A toy robot's head tips back about 50 degrees to open its mouth, and this panel closes its rear and hinges it. Heights count from the table, widths from the middle. Two fixed ears, 3 mm thick with inner faces at 30 either side, have a 5.7 mm outer radius and a 4.6 mm hole at height 86.5. The body's rear panel, directly below, ends at 83. The head's sides, also with inner faces at 30, offer slots 9 x 3.1 mm at 102 and 119 and a 2.3 x 7 mm screw at 110.5 through 3 mm. The lid's underside is at 129, with slots 9.5 x 3.1 mm at 16 either side. A finger pressing on the robot's tray loads each hinge with 12 N. The yearly run is 20,000, assembled by pupils.

The hinge needs no separate pin: a square tab, 3 x 3 mm, stands out at each side of the panel and turns in the ear's hole. Its diagonal is 4.24 mm, so it runs with about 0.4 mm of play. With the load in the middle of the ear, 12 N x 1.75 mm / 4.5 mm3 = 4.7 MPa, which 3 mm plywood carries easily.

Between the ears the panel is 59.5 mm wide, 0.25 mm clear at each side. It widens to 60 mm at height 92.6, 0.4 mm above the ears.

The bottom edge lies at 84. Its corners are then 2.9 mm from the hinge's axis and swing down to 83.6, clear of the body.

Laser cutting makes the tabs, the sprung tenons for sides and lid, and the slots for the screws in a single outline.

The model, in build123d:

```python
"""Head back, drawn lying flat: x runs from the robot's middle, y is the height above the table and z the thickness."""

from build123d import *

def pair(x, y):
    """A point and its mirror image."""
    return [(-x, y), (x, y)]


PLY = 3
GRIP = 0.1  # the sprung tenons are this much wider than their slots
LEAD_IN = 0.4
TENON, TENON_WEB = 9.5, 4.5  # width, and the web between the two relief cuts
RELIEF, RELIEF_DEPTH, RELIEF_FOOT = 0.3, 2.8, 2.8
PILOT = 1.6
SCREW_SLOT_DEPTH = 4.7
SEAM = 0.25
INSIDE = 30  # half the width between the walls
BACK = 40.5
BACK_Y = BACK - PLY / 2
Z_LID = 129
EAR_R = 5.7
SKULL_TENON_Z = (102, 119)
SKULL_TENON = 9
SKULL_SCREW_Z = sum(SKULL_TENON_Z) / 2
LID_TENON_X = 16
SKULL_BOTTOM, EAR_PLAY = 84, 0.4
A5 = (BACK_Y, 86.5)  # head hinge
SIDES = (-1, 1)
UP = 0
LEFT = 90
RIGHT = 270


def tab(width):
    """A tab of one thickness with led-in corners, standing on the local x axis."""
    half = width / 2
    Polygon((-half, 0), (half, 0), (half, PLY - LEAD_IN), (half - LEAD_IN, PLY), (LEAD_IN - half, PLY), (-half, PLY - LEAD_IN), align=None)


def relief_cuts(web, start, depth, foot):
    """Two cuts from start to depth inside the edge, which then turn outward (or inward, if foot is negative)."""
    for side in SIDES:
        with Locations((side * web / 2, (start - depth) / 2)):
            Rectangle(RELIEF, start + depth + RELIEF, mode=Mode.SUBTRACT)
        if foot:
            with Locations((side * (web + foot) / 2, -depth)):
                Rectangle(abs(foot), RELIEF, mode=Mode.SUBTRACT)


def tenons(places, facing, width=TENON):
    """Tenons whose cheeks spring into their mortises."""
    for place in places:
        with Locations(Location(place, facing)):
            tab(width + GRIP)
            relief_cuts(width - TENON + TENON_WEB, PLY, RELIEF_DEPTH, RELIEF_FOOT)


def edge_slot(place, facing, width, depth):
    """A slot in from the edge, with a flared mouth."""
    with Locations(Location(place, facing)):
        Rectangle(width, 2 * depth, mode=Mode.SUBTRACT)
        Polygon(*pair(width / 2, -LEAD_IN), *pair(width / 2 + LEAD_IN, 0)[::-1], align=None, mode=Mode.SUBTRACT)


def screw_slot(place, facing):
    """A corner screw bites its flanks."""
    edge_slot(place, facing, PILOT, SCREW_SLOT_DEPTH)


def panel(x0, x1, y0, y1, mode=Mode.ADD):
    with Locations(((x0 + x1) / 2, (y0 + y1) / 2)):
        Rectangle(abs(x1 - x0), abs(y1 - y0), mode=mode)


clear = A5[1] + EAR_R + EAR_PLAY
with BuildPart() as part:
    with BuildSketch():
        panel(-INSIDE, INSIDE, clear, Z_LID)
        panel(-INSIDE + SEAM, INSIDE - SEAM, SKULL_BOTTOM, clear)
        tenons(pair(LID_TENON_X, Z_LID), UP)
        for side, facing in zip(SIDES, (LEFT, RIGHT)):
            tenons([(side * INSIDE, z) for z in SKULL_TENON_Z], facing, SKULL_TENON)
            screw_slot((side * INSIDE, SKULL_SCREW_Z), facing)
            with Locations(Location((side * (INSIDE - SEAM), A5[1]), facing)):
                tab(PLY)  # the square pivot of the head
    extrude(amount=PLY)

result = part.part
```
